This is the upper half of a camera quadcopter's body, 100,000 a year; a hand may press its back with 50 N. With x left, y aft and z up from the ground midway between the rotors (mm), it meets the belly at z 28.5 on side arcs through (±21.6, −80), (±20.9, 0), (±16.2, 72), nose at y −74.5, with 1.7 screws rising at (±17.2, −70.5), and the frame's deck at z 28.5, screws at (±16.5, ±28); the frame's flanks fill y ±45 up to z 33.5 at y 0 and 30.6 at the ends. It covers a pack 28.6 wide, top z 44.8, that slides out aft and whose cap closes the tail from y 62.55, and takes a plate's 2 mm pegs at (±11, −26) and (±11, 14), a drum 24.4 across and 24 wide on 6 mm trunnions at y −62.4, z 28.5, and a servo 8.2 wide at y −43.2, x −4.5 to 11, top z 40.6, strapped at (−6.6, −45) and (8.7, −36.3).

The shell is a cover that also has to pass 50 N to the deck and locate a camera drive. I mould it in ABS with a 1.2 mm wall, drawn upward, so bosses and ribs point down.

Four 3.5 mm bosses stand on the deck. Each takes 12.5 N over about 8 mm², or 1.5 MPa. Ribs tie the front pair to the flanks, and the rear pair runs into them. Two rails hang 0.25 mm above the pack, so it slides without rattling far.

The nose is slotted 27 mm wide for the drum. Half-round seats of 6.2 mm take the trunnions, and the belly closes them from below. Two notched ribs with a lead-in locate the servo; two further bosses take its strap. Small ribs on the cheeks stop the drum at the upper end of its tilt; the belly's ribs stop it at the lower end. At the open tail the walls lean 3.5°, so the mould's steel shuts off without rubbing.

CAD program (CadQuery, mm):

```python
"""Upper shell."""

import math
import cadquery as cq

SIDES = (1, -1)
PILOT = 1.35
PILOT_DEPTH = 5.6
BOSS = 3.5
DRAFT = 0.6  # bosses, ribs and core pins
CORNER_R, ROOT_R = 0.6, 0.4  # inside corners between walls, and at the roots of ribs and bosses
SHUT_OFF = 3.5  # lean of the edges at which cavity and core shut on each other
WALL = 1.2
SEAM, BELLY = 28.5, 10
NOSE, TAIL, BAY_MOUTH = -74.5, 66, 62.3
UPPER_MOUTH = (15.3, 62.03, 44.5)
PLAN = [(21.6, -80), (20.9, 0), (16.2, 72)]  # the flank at the seam is the arc through these
SPINE = [(72, 45.4), (10, 48.7), (-42, 47.4)]  # the back is the arc through these
NOSE_TOP, NOSE_BOTTOM, NOSE_R, NOSE_LEAN = 41.6, 16.8, 9, (1, 0.35)  # lean: above and below the seam
SPINE_R = 1.6
CHEEK_FLAT, CHEEK_BEVEL, CHEEK_END = 17.8, 0.85, -36  # bevel: inset for each mm outward
SLOT_HALF, BROW_Y, BROW_Z, RAMP_Y = 13.5, -49.4, 44.4, -42.5
WAIST, WAIST_GAP = 45, 0.2  # the frame forms the flanks from -WAIST to WAIST
CHEEK_SCREWS = [(s * 17.2, -70.5) for s in SIDES]
DECK_SCREWS = [(s * 16.5, y) for s in SIDES for y in (-28, 28)]
PLATE_PEGS, PLATE_PEG_D = [(s * 11, y) for s in SIDES for y in (-26, 14)], 2
DUCT_BOTTOM = 16.2
RIDGE_Z = 33.2
WEB_SAG = [(0, 0), (14, 1.9), (48, 2.7)]  # the top of the frame's flanks falls from its ridge at y 0 along the arc through these
TILT_Y = -62.4
DRUM_HALF = 12
TRUNNION_D = 6
TRUNNION_PLAY = 0.2
STOP_Y = 4.9
STOP_REACH = 9.6
STOP_W = 3
MODULE = 0.6
DRUM_TEETH = 26
SERVO_TEETH = 38
SERVO_Y = TILT_Y + MODULE * (DRUM_TEETH + SERVO_TEETH) / 2
SERVO_W = 8.2
SERVO_L = 16.2
EAR_X = (7, 8)
CLAMP_SCREWS = [(-6.6, -45), (8.7, -36.3)]
CLAMP_Z = SEAM - SERVO_W / 2 - 0.3
PACK_FRONT = -17.7
PACK_Z = (SEAM + 0.1, 44.8)


def slope(degrees):
    return math.tan(math.radians(degrees))


def posts(spots, d, tip, root, draft=DRAFT):
    """Round bosses or core pins along z: d across at the tip, growing toward the root."""
    high, way = abs(root - tip), math.copysign(1, root - tip)
    return cq.Workplane().newObject(
        [
            cq.Solid.makeCone(d / 2, d / 2 + high * slope(draft), high, cq.Vector(x, y, tip), cq.Vector(0, 0, way))
            for x, y in spots
        ]
    )


def pilots(spots, mouth):
    """Core pins for the screws' holes, from a boss's mouth along z."""
    return posts(spots, PILOT - 0.1, mouth + PILOT_DEPTH, mouth - 1, 0.5)


def rib(xs, ys, tip, root, draft=DRAFT, corner=0):
    """A rib or a pocket's steel along z: xs by ys at the tip, growing toward the root."""
    grow = abs(root - tip) * slope(draft)
    sections = []
    for z, more in ((tip, 0), (root, grow)):
        section = cq.Sketch().rect(abs(xs[1] - xs[0]) + 2 * more, abs(ys[1] - ys[0]) + 2 * more)
        if corner:
            section = section.vertices().fillet(corner + more).reset()
        sections.append(section.moved(cq.Location(cq.Vector(sum(xs) / 2, sum(ys) / 2, z))))
    return cq.Workplane().placeSketch(*sections).loft(ruled=True)


def pair(feature):
    """A feature and its mirror image on the other side."""
    return feature.mirror("YZ", union=True)


def prism(points, plane, half):
    """An outline on a plane, drawn out to both sides."""
    return cq.Workplane(plane).workplane(offset=-half).polyline(points).close().extrude(2 * half)


def corners(body, y, z, least=60):
    """The proud edges at which the surface turns by over least degrees, with their middles in the given spans of y and z."""
    steel, found = body.val(), []
    for edge in body.edges().vals():
        middle = edge.positionAt(0.5)
        if not (y[0] <= middle.y <= y[1] and z[0] <= middle.z <= z[1]):
            continue
        faces = edge.ancestors(steel, "Face").Faces()
        if len(faces) != 2:
            continue
        a, b = [face.normalAt(middle) for face in faces]
        # a step along one normal and against the other leaves the solid only at a proud edge
        if math.degrees(a.getAngle(b)) > least and not steel.isInside(middle + (a - b) * 0.005):
            found.append(edge)
    return found


def flank(rows):
    """The body's plan, lofted through rows of (height, inset)."""
    sections = []
    for z, inset in rows:
        left = [(x - inset, y) for x, y in PLAN]
        right = [(inset - x, y) for x, y in PLAN]
        sections.append(
            cq.Workplane(origin=(0, 0, z))
            .moveTo(*left[0])
            .threePointArc(left[1], left[2])
            .lineTo(*right[2])
            .threePointArc(right[1], right[0])
            .close()
            .val()
        )
    return cq.Workplane(obj=cq.Solid.makeLoft(sections, True))


def side_view(inset, x):
    """The body's outline seen from the side, at x; below the seam it is only roughed out."""
    outline = (
        cq.Workplane()
        .moveTo(*SPINE[0])
        .threePointArc(SPINE[1], SPINE[2])
        .lineTo(NOSE + NOSE_LEAN[0], NOSE_TOP)
        .lineTo(NOSE, SEAM)
        .lineTo(NOSE + NOSE_LEAN[1], NOSE_BOTTOM)
        .lineTo(SPINE[0][0], NOSE_BOTTOM)
        .close()
        .val()
    )
    view = cq.Face.makeFromWires(outline)
    for spot, radius in ((SPINE[2], 60), ((NOSE, NOSE_TOP), NOSE_R)):
        nearest = min(view.Vertices(), key=lambda v: (v.Center() - cq.Vector(*spot)).Length)
        view = view.fillet2D(radius, [nearest])
    outline = view.outerWire()
    if inset:
        outline = outline.offset2D(-inset, "intersection")[0]
    return outline.moved(cq.Location(cq.Plane.YZ((x, 0, 0))))


def cheek_bevel(wall):
    """What the wide bevel takes off the left cheek; it runs out in a slanted facet."""
    kept = cq.Solid.makeLoft(
        [
            side_view(round(out * CHEEK_BEVEL + wall * math.hypot(1, CHEEK_BEVEL), 2), CHEEK_FLAT + out)
            for out in (-0.9, 5)
        ],
        True,
    )
    end = CHEEK_END + 1.6 * wall
    outline = [
        (CHEEK_FLAT - 0.8, -85),
        (CHEEK_FLAT + 4.9, -85),
        (CHEEK_FLAT + 4.9, end - 6.5),
        (CHEEK_FLAT - 0.8, end + 1.5),
    ]
    return prism(outline, "XY", 60).cut(cq.Workplane(obj=kept))


def behind(y):
    """All behind an end face at y, which leans in from the seam for draft."""
    return prism([(y - 0.45, 3), (90, 3), (90, 54), (y - 0.45, 54), (y, SEAM)], "YZ", 30)


def skin(wall):
    """The body above the seam as one solid; with a wall, the room inside it, open at the tail."""
    body = (
        cq.Workplane("YZ", origin=(-30, 0, 0))
        .add(side_view(wall, -30))
        .toPending()
        .extrude(60)
        .intersect(flank([(SEAM, wall), (52, 0.8 + wall)]))
    )
    if not wall:
        shoulders = [e for e in body.edges().vals() if e.Length() > 60 and e.positionAt(0.5).z > 46]
        body = body.newObject(shoulders).fillet(SPINE_R)
    body = body.cut(pair(cheek_bevel(wall)))
    # the camera's slot between the cheeks, and the ramp above it
    across = (-SLOT_HALF - wall, SLOT_HALF + wall)
    body = body.cut(rib(across, (-90, BROW_Y + wall), SEAM, 52, 1, 0.8 + wall))
    fall = (SPINE[2][1] - BROW_Z) / (RAMP_Y - BROW_Y)
    ramp = prism(
        [
            (BROW_Y - 5, BROW_Z - 5 * fall - 1.1 * wall),
            (RAMP_Y + 5, SPINE[2][1] + 5 * fall - 1.1 * wall),
            (BROW_Y - 5, 60),
        ],
        "YZ",
        30,
    )
    return body.cut(ramp.intersect(rib(across, (-90, RAMP_Y - 0.6 + wall), SEAM, 52, 1, 2.6 + wall)))


def mouth(half, y, z):
    """The steel that shuts the shell's open end. From z to the seam its back and sides lean by SHUT_OFF, which leaves a lead-in on both walls."""
    lean, flare = slope(SHUT_OFF), slope(10)
    sections = []
    for run in (0, z - SEAM + 1):
        side = [(half + run * lean + reach * flare, reach) for reach in (-2.5, run * lean)]
        outline = [*side, *[(-u, v) for u, v in side[::-1]]]
        sections.append(cq.Wire.makePolygon([cq.Vector(u, y + v, z - run) for u, v in outline], close=True))
    return cq.Workplane(obj=cq.Solid.makeLoft(sections, True))


def waist(gap):
    """The part of the flanks that belongs to the frame."""
    half = [(WAIST + gap, DUCT_BOTTOM - gap), (WAIST + 0.7 + gap, SEAM), (WAIST - 0.7 + gap, 36)]
    ridge, middle, end = [(y, RIDGE_Z + 0.25 + gap - sag) for y, sag in WEB_SAG]
    gable = (
        cq.Workplane("YZ", origin=(-40, 0, 0))
        .moveTo(-end[0], BELLY)
        .lineTo(-end[0], end[1])
        .threePointArc((-middle[0], middle[1]), ridge)
        .threePointArc(middle, end)
        .lineTo(end[0], BELLY)
        .close()
        .extrude(80)
    )
    return gable.intersect(prism([*half, *[(-y, z) for y, z in half[::-1]]], "YZ", 50))


def trunnion_seats():
    return cq.Workplane("YZ", origin=(-15.5, TILT_Y, SEAM)).circle((TRUNNION_D + TRUNNION_PLAY) / 2).extrude(31)


def tilt_stops():
    """A rib on each cheek behind the trunnion, from the seam up; the drum's lugs meet it."""
    return pair(
        rib(
            (DRUM_HALF + 0.5, SLOT_HALF + 0.6),
            (TILT_Y + STOP_Y, TILT_Y + STOP_Y + STOP_W),
            SEAM + STOP_REACH + 0.6,
            SEAM,
        )
    )


def servo_cradle():
    """Two notched ribs with a lead-in take the servo's case; the left one bears on its ears."""
    notch, tip = (SERVO_Y - SERVO_W / 2 - 0.01, SERVO_Y + SERVO_W / 2 + 0.01), SEAM + 0.5
    first, second = [
        rib((x, x + 1), (BROW_Y + 0.6, notch[1] + 1.4), tip, 50) for x in (0, EAR_X[1] + 0.18)
    ]
    return (
        first.union(second)
        .cut(rib((-2, 12), notch, SEAM + SERVO_L - SERVO_W / 2, SEAM, 0.5))
        .cut(rib((-2, 12), notch, tip + 1, tip - 0.1, 25))
    )


def make_upper_shell():
    room = skin(WALL)
    room = room.newObject(corners(room, z=(SEAM + 0.1, 50), y=(NOSE, TAIL))).fillet(CORNER_R)
    (x, front), (x, rear), half = *DECK_SCREWS[:2], BOSS / 2 + 0.06
    room = (
        room.cut(posts(CHEEK_SCREWS, BOSS, SEAM, 50))
        .cut(posts(DECK_SCREWS, BOSS, SEAM, 50, 0.5))
        .cut(posts(CLAMP_SCREWS, BOSS, CLAMP_Z, 50, 0.5))
        .cut(pair(rib((14, CHEEK_SCREWS[0][0]), (CHEEK_SCREWS[0][1] - 1.2, CHEEK_SCREWS[0][1] + 1.2), SEAM + 0.6, 50)))
        # a tie holds each front boss to the flank, and each rear one runs into it
        .cut(pair(rib((x, 23), (front - 0.5, front + 0.5), RIDGE_Z, 50)))
        .cut(pair(rib((x - half, 23), (rear - half, rear + half), RIDGE_Z, 50, 0.5, BOSS / 2)))
        .cut(pair(rib((6.5, 7.5), (PACK_FRONT, BAY_MOUTH - 6), PACK_Z[1] + 0.25, 50)))  # rails over the pack
        .cut(servo_cradle())
    )
    room = room.newObject(corners(room, z=(RIDGE_Z + 0.1, 50), y=(TILT_Y, TAIL))).fillet(ROOT_R)

    frame_flanks = waist(WAIST_GAP).cut(flank([(10, 1.9), (40, 1.9)])).cut(posts(DECK_SCREWS, BOSS, SEAM, 50, 0.5))
    return (
        skin(0)
        .cut(room)
        .union(tilt_stops())
        .union(posts(CLAMP_SCREWS, BOSS, CLAMP_Z, SEAM, 0.5))
        .cut(behind(BAY_MOUTH))
        .cut(mouth(*UPPER_MOUTH))
        .cut(frame_flanks)
        .cut(trunnion_seats())
        .cut(pilots(CHEEK_SCREWS + DECK_SCREWS, SEAM))
        .cut(pilots(CLAMP_SCREWS, CLAMP_Z))
        .cut(posts(PLATE_PEGS, PLATE_PEG_D + 0.3, 45.5, 50))
    )


result = make_upper_shell()
```
